- In a hand sprayer, this part passes the lever's push to a spring-loaded poppet, across the water.
- Datum: the poppet's front face, which has an M3 hole, 7 mm deep.
- On that face lies a rubber washer, 2 mm thick with a 4 mm hole, and on it a 0.5 mm steel shim, also with a 4 mm hole. Both must be held to the poppet, the rubber pressed by 0.3 mm.
- Further out, the part slides through an O-ring for a 5 mm shaft and a guide bore of 5.1.
- With the valve shut, the lever's inner face stands 43.2 mm from the datum. It must not hold the valve off its seat.
- Stroke 3.3 mm; force up to 110 N; about 500 strokes a day; hot drinking water.
- 3,000 a year.

Stainless 303 turns well and resists hot water; the pin is made from 5 mm round bar and polished, because an O-ring runs on it.

The same piece also clamps the washer. An M3 stud, 6 long, screws into the poppet until a 4 mm neck bottoms on its face. The neck is 2.2 mm long against 2.5 mm of washer and shim, so the 5 mm shoulder always presses the rubber by 0.3 mm, however hard the pin is tightened.

Push forces go through the neck's end, not the thread: 110 N on the 5.5 mm² ring outside the M3 hole is 20 MPa.

The pin ends 42.4 mm from the poppet's face. That leaves 0.8 mm of play at the lever, so the valve can shut fully. Its outer end is rounded with a 2.4 mm radius, because the lever's face tilts and slides on it as it swings.

The model, in FreeCAD:

```python
"""Push pin. Its neck bottoms on the poppet, and its shoulder holds the washer under a shim"""

import math

import FreeCAD as App
import Part
from FreeCAD import Vector

M3_D, M3_PITCH = 3, 0.5
NIP = 0.3
GASKET = 2
VALVE_SEAT = 4
PIN_D = 5
PIN_NECK = 4
PIN_STUD = 6
PIN_PLAY = 0.8
SHIM_T = 0.5
PIVOT_X = 38.5
LEVER_T = 1.5
LEVER_BACK = 8.5
POPPET_AT = VALVE_SEAT + NIP - GASKET
PIN_LEN, PIN_SHOULDER = PIVOT_X + LEVER_BACK - LEVER_T - PIN_PLAY - POPPET_AT, GASKET - NIP + SHIM_T
PIN_ROUND = 2.4

# A male thread under z = 0, with its chamfer and a relief
relief = 1.3
relief_d = M3_D - 1.4 * M3_PITCH
lead = 0.65 * M3_PITCH

side = Part.makePolygon([
    Vector(0, 0, -PIN_STUD),
    Vector(M3_D / 2 - lead, 0, -PIN_STUD),
    Vector(M3_D / 2, 0, lead - PIN_STUD),
    Vector(M3_D / 2, 0, -relief),
    Vector(relief_d / 2, 0, -relief),
    Vector(relief_d / 2, 0, 0),
    Vector(PIN_NECK / 2, 0, 0),
    Vector(PIN_NECK / 2, 0, PIN_SHOULDER),
    Vector(PIN_D / 2, 0, PIN_SHOULDER),
    Vector(PIN_D / 2, 0, PIN_LEN - PIN_ROUND),
])

round_x, round_z = PIN_D / 2 - PIN_ROUND, PIN_LEN - PIN_ROUND
mid = PIN_ROUND * math.sqrt(0.5)
tip = Part.Arc(
    Vector(PIN_D / 2, 0, round_z),
    Vector(round_x + mid, 0, round_z + mid),
    Vector(round_x, 0, PIN_LEN),
).toShape()

closing = Part.makePolygon([
    Vector(round_x, 0, PIN_LEN),
    Vector(0, 0, PIN_LEN),
    Vector(0, 0, -PIN_STUD),
])

profile = Part.Face(Part.Wire(side.Edges + [tip] + closing.Edges))
result = profile.revolve(Vector(0, 0, 0), Vector(0, 0, 1), 360)
Part.show(result)
```
